This part passes a solar panel's full 13.2 A from a ribbon tail to the 4 mm² stranded conductor of an outgoing cable, and also takes one lead of a bypass diode that gives off about 6 W in shade. In the junction box, measured from its centre and underside, the tail (4 mm wide, on y = 0) is folded down from x = 6.5 to 14.5 mm and the diode lead (5 mm wide, at y = 6.5 mm) ends at x = 14 mm, both with undersides at 6.3 mm height and reached from above; two posts at x = 27 mm, y = ±4.5 mm have shoulders at 5.5 mm and 2 mm studs. The cable comes in along y = 0 at 6.9 mm height through a rubber bush that starts at x = 51 mm, and is joined in the box over a tool window from x = 41 to 50 mm, 10 mm wide; the floor is at 2 mm, the side walls are at y = ±13 mm, a separate clamp takes any tug, and one million are needed a year.

The cable can only be joined once it has been pushed through its bush, so the terminal carries an open barrel that is crimped in place. It is stamped from 0.8 mm copper strip and tinned, with plate and barrel in one piece, which saves a joint in the main current path.

The barrel is stamped as a U, 7.5 mm wide, and an anvil reaches it through the 10 mm window. Its wings are rolled into the strands, leaving about 3 mm² for the 4 mm² conductor, so the strands are packed tight. Closed, it is 5 x 2.8 mm and centred on the cable's axis. It ends at x = 48 mm, 3 mm before the bush.

A 4.5 mm neck joins it to the plate: 13.2 A / (4.5 x 0.8 mm²) = 3.7 A/mm².

The plate starts at x = 9 mm, so the tail laps it by 5.5 mm and the diode lead by 5 mm. Its edges are folded down to the floor, to spread the diode's heat. Two 2.2 mm holes fit the studs.

CAD program (build123d, mm):

```python
"""Cable terminal. A terminal with a barrel for the 4 mm2 conductor."""

from build123d import *

WALL = 2
POST_X = 27
POST_PITCH = 9
STUD_D = 2
PLAY = 0.2
TERMINAL_T, TERMINAL_R, TERMINAL_Z = 0.8, 0.7, 5.5
PLATE_FROM, PLATE_TO, PLATE_W, FOLD_FROM = 9, 41, 18, 15
CRIMP_FROM, CRIMP_TO, NECK_W, WING_H = 42.5, 48, 4.5, 3.9
CRIMP_W, CRIMP_H, CRIMP_R, CRIMP_TUCK = 5, 2.8, 1, 0.7  # closes the strands to 3 mm2
CABLE_Z = TERMINAL_Z + CRIMP_H / 2
FROM_LEFT = (Align.MIN, Align.CENTER)
POSTS = GridLocations(2 * POST_X, POST_PITCH, 2, 2).locations


def make_terminal():
    """A plate on which tail and diode are soldered from above, with folded edges that lead heat to the floor."""
    middle, radius = TERMINAL_Z + TERMINAL_T / 2, TERMINAL_R + TERMINAL_T / 2
    fold = PLATE_W / 2 + TERMINAL_T + radius
    with BuildPart() as terminal:
        with BuildSketch(Plane.XY.offset(TERMINAL_Z)), Locations((PLATE_FROM, 0)):
            Rectangle(PLATE_TO - PLATE_FROM, PLATE_W, align=FROM_LEFT)
        extrude(amount=TERMINAL_T)
        with BuildLine(Plane.YZ.offset(FOLD_FROM)):
            FilletPolyline((-fold, WALL), (-fold, middle), (fold, middle), (fold, WALL), radius=radius)
        with BuildSketch(Plane((FOLD_FROM, -fold, WALL))):
            Rectangle(PLATE_TO - FOLD_FROM, TERMINAL_T, align=FROM_LEFT)
        sweep()
        with Locations(POSTS[2:]):
            Hole((STUD_D + PLAY) / 2)
    return terminal.part


def barrel_section(crimped):
    """An open U as stamped; a B once its wings are rolled into the strands."""
    with BuildSketch() as section:
        if crimped:
            RectangleRounded(CRIMP_W, CRIMP_H, CRIMP_R)
            RectangleRounded(CRIMP_W - 2 * TERMINAL_T, CRIMP_H - 2 * TERMINAL_T, CRIMP_R - TERMINAL_T, mode=Mode.SUBTRACT)
            with Locations((0, CRIMP_H / 2 - TERMINAL_T)):
                RectangleRounded(2 * TERMINAL_T, 2 * CRIMP_TUCK, TERMINAL_T / 2)
            with Locations((0, CRIMP_H / 2)):
                Rectangle(TERMINAL_T / 2, TERMINAL_T / 2, rotation=45, mode=Mode.SUBTRACT)
        else:
            with Locations((0, WING_H - CRIMP_H / 2)):
                RectangleRounded(NECK_W + 2 * (TERMINAL_R + TERMINAL_T), 2 * WING_H, TERMINAL_R + TERMINAL_T)
                RectangleRounded(NECK_W + 2 * TERMINAL_R, 2 * (WING_H - TERMINAL_T), TERMINAL_R, mode=Mode.SUBTRACT)
                Rectangle(PLATE_W, WING_H, align=(Align.CENTER, Align.MIN), mode=Mode.SUBTRACT)
    return section.sketch


crimped = True

with BuildPart() as terminal:
    add(make_terminal())
    with BuildSketch(Plane.XY.offset(TERMINAL_Z)), Locations((PLATE_TO, 0)):
        Rectangle(CRIMP_TO - PLATE_TO, NECK_W, align=FROM_LEFT)
    extrude(amount=TERMINAL_T)
    with BuildSketch(Plane.YZ.offset(CRIMP_FROM)), Locations((0, CABLE_Z)):
        add(barrel_section(crimped))
    extrude(amount=CRIMP_TO - CRIMP_FROM)

result = terminal.part
```
